- Datum: rotor axis, z = 0 on the lower shell's seats, x outwards along the arm.
- Job: hold a drone's motor and propeller spindle parallel, 11.25 mm apart.
- Shell seats: round, with 2.15 mm holes 4.5 mm deep, at (−11.25, ±8.3); long, with 1.35 mm pilots, at (0, ±12.6).
- Motor: 8.5 × 20 mm, shaft down, front face at z = −3; its 4.1 mm pinion passes through from above. It sheds 2 W and may reach 84 °C.
- Spindle bushes 2 × 4 × 3 mm: z = −2.75 to 0.25 and 21.85 to 24.85. A washer below and a clip above must touch only the bushes.
- Gear wheel, 19.6 mm across: rim's top at z = −4.5.
- Guard: a 6.45 mm ring round the spindle's support from z = 10.5 to 17, and a screw from above at (8, 0), through a roof whose underside is at z = 9.5.
- Loads: 0.8 N lift, 10 mN·m at the propeller.
- 300,000 a year.

Gear centres are the critical size, so one moulding holds both axes. PA6 stands the 84 °C motor.

A 1.5 mm plate lies on the seats. Two 2 mm pegs beside the motor locate it, and screws go through two lugs. From the plate a tower rises to z = 24.65, 5.9 mm across at its top, slim enough for the guard's ring. The bushes press in from opposite ends against shoulders, so lift pushes the lower one home. Each stands 0.2 mm proud, which keeps washer and clip off the nylon.

The motor sits in a sleeve up to z = 7.5. Above the plate three windows divide it into fingers, so air reaches the can. A 4.8 mm hole in its floor passes the pinion. The floor ends at z = −3.9, 0.6 mm above the wheel's rim.

Motor and bush seats are loose bores with six pointed ribs, each crushed by 0.1 mm, which takes up moulding scatter. A 1.1 mm web ties sleeve, tower and guard-screw boss together.

The model, in CadQuery:

```python
"""Gear frame. Origin on the rotor axis, at the face that lies on the lower shell's seats."""

import math
import cadquery as cq

WALL = 1.0
DRAFT = 1.0
POD_TOP_Z = 72
MODULE, PINION_TEETH, WHEEL_TEETH = 0.3, 11, 64
GEAR_CENTRES = MODULE * (PINION_TEETH + WHEEL_TEETH) / 2
PILOT_D = 1.35
CLEAR_D = 1.9
BOSS_D = 3.8
PEG_D = 2
MOTOR_D = 8.5
MOTOR_Z = 58.5
CRUSH, CRUSH_RIBS, SEAT_PLAY = 0.1, 6, 0.12  # motors and bushes flatten the edge of each rib in their seat by CRUSH
FRAME_Z, FRAME_T, FRAME_LUG_V, SLEEVE_D, SLEEVE_TOP_Z, SLEEVE_FLOOR = 61.5, 1.5, 12.6, 11.2, 69, 0.9
FRAME_PEG_V, FRAME_PEG_L = 8.3, 3  # two pegs beside the motor locate the frame, and their seats carry the motor
WINDOW_ANGLES, WINDOW_W = (60, 180, 300), 5.4  # above the plate the sleeve is three fingers, and air reaches the can
BUSH_D = 4
BUSH_L = 3
BUSH_PROUD = 0.2
GEAR_Z = 54
WHEEL_HUB_H = 4.2
WASHER_T, END_PLAY = 0.3, 0.25  # play over the washer, and as much under the clip: the nylon tower grows with damp and heat
CLIP_Z = 86.6
UPPER_BUSH_Z = CLIP_Z - END_PLAY - BUSH_L
LOWER_BUSH_Z = GEAR_Z + WHEEL_HUB_H + WASHER_T + END_PLAY
TOWER_D = 5.9
TOWER_DRAFT = 0.6
GUARD_FIX_R = 8


def tan(degrees):
    return math.tan(math.radians(degrees))


def post(d, z0, z1, at=(0, 0), draft=DRAFT):
    """A drafted boss or core pin, d across at its free end z1, growing towards its root z0."""
    high = abs(z1 - z0)
    root, up = cq.Vector(*at, z0), cq.Vector(0, 0, 1 if z1 > z0 else -1)
    if draft:
        solid = cq.Solid.makeCone(d / 2 + high * tan(draft), d / 2, high, root, up)
    else:
        solid = cq.Solid.makeCylinder(d / 2, high, root, up)
    return cq.Workplane(obj=solid)


def slot(length, width, at=(0, 0), turn=0):
    """A drafted bar of the plate with round ends; the sizes hold at z = 0."""
    less = 2 * FRAME_T * tan(DRAFT)
    return (
        cq.Workplane("XY", origin=(*at, 0))
        .slot2D(length, width, turn)
        .workplane(offset=FRAME_T)
        .slot2D(length - less, width - less, turn)
        .loft(ruled=True)
    )


def block(x0, x1, y0, y1, z0, z1, draft=DRAFT):
    """A drafted block; the sizes hold at its root z0."""
    w, h, less = abs(x1 - x0), abs(y1 - y0), 2 * abs(z1 - z0) * tan(draft)
    return (
        cq.Workplane("XY", origin=((x0 + x1) / 2, (y0 + y1) / 2, z0))
        .rect(w, h)
        .workplane(offset=z1 - z0)
        .rect(w - less, h - less)
        .loft(ruled=True)
    )


def ribbed_seat(d, mouth, floor, at=(0, 0), draft=0):
    """The room for a bush or a motor: a loose bore with straight, pointed crush ribs and a lead-in."""
    grip = d - 2 * CRUSH
    rib = (
        cq.Workplane("XY", origin=(*at, mouth))
        .polyline([(grip / 2, 0), (grip / 2 + 1, -tan(30)), (grip / 2 + 1, tan(30))])
        .close()
        .extrude(floor - mouth)
    )
    room = post(d + SEAT_PLAY, mouth, floor, at, draft)
    for k in range(CRUSH_RIBS):
        room = room.cut(rib.rotate((*at, 0), (*at, 1), k * 360 / CRUSH_RIBS))
    lead = math.copysign(d / 8, floor - mouth)
    return room.union(post(grip - 0.1, mouth, mouth + lead, at, 25))


motor, screw = (-GEAR_CENTRES, 0), (GUARD_FIX_R, 0)
foot, top = LOWER_BUSH_Z + BUSH_PROUD - FRAME_Z, UPPER_BUSH_Z + BUSH_L - BUSH_PROUD - FRAME_Z
seat, sleeve_top, boss_top = MOTOR_Z - FRAME_Z, SLEEVE_TOP_Z - FRAME_Z, POD_TOP_Z - WALL - FRAME_Z
bush_depth = BUSH_L - BUSH_PROUD

frame = (
    slot(2 * FRAME_LUG_V + BOSS_D, BOSS_D, turn=90)
    .union(slot(GEAR_CENTRES + GUARD_FIX_R + 5, 5, ((GUARD_FIX_R - GEAR_CENTRES) / 2, 0)))
    .union(slot(2 * FRAME_PEG_V + BOSS_D - 0.4, BOSS_D - 0.4, motor, 90))
)
for s in (1, -1):
    peg = (-GEAR_CENTRES, s * FRAME_PEG_V)
    frame = frame.union(post(PEG_D, 0, 0.8 - FRAME_PEG_L, peg, 0.6))
    frame = frame.union(post(PEG_D - 1.6 * tan(25), 0.8 - FRAME_PEG_L, -FRAME_PEG_L, peg, 25))
frame = (
    frame.union(post(TOWER_D, 0, top, draft=TOWER_DRAFT))
    .union(post(TOWER_D + 2 * (top + foot) * tan(TOWER_DRAFT), 0, foot, draft=TOWER_DRAFT))
    .union(post(SLEEVE_D, 0, sleeve_top, motor))
    .union(post(SLEEVE_D + 2 * (sleeve_top + seat - SLEEVE_FLOOR) * tan(DRAFT), 0, seat - SLEEVE_FLOOR, motor))
    .union(post(BOSS_D, 0, boss_top, screw))
    .union(block(-GEAR_CENTRES, GUARD_FIX_R, -0.55, 0.55, FRAME_T, sleeve_top - 1, draft=0.6))  # web
    .cut(ribbed_seat(MOTOR_D, sleeve_top, seat, motor, 0.6))
    .cut(post(4.8, seat - 2, seat, motor, 0))
)
window = block(1, SLEEVE_D / 2 + 1, -WINDOW_W / 2, WINDOW_W / 2, sleeve_top + 1, FRAME_T)
for turn in WINDOW_ANGLES:
    frame = frame.cut(window.rotate((0, 0, 0), (0, 0, 1), turn).translate((*motor, 0)))
frame = (
    frame.cut(ribbed_seat(BUSH_D, foot, foot + bush_depth))
    .cut(ribbed_seat(BUSH_D, top, top - bush_depth))
    .cut(post(2.4, top, foot, draft=0.55))
    .cut(post(PILOT_D, boss_top, FRAME_T, screw, 0))
)
for s in (1, -1):
    frame = frame.cut(post(CLEAR_D, 0, FRAME_T, (0, s * FRAME_LUG_V), 0))

result = frame
```
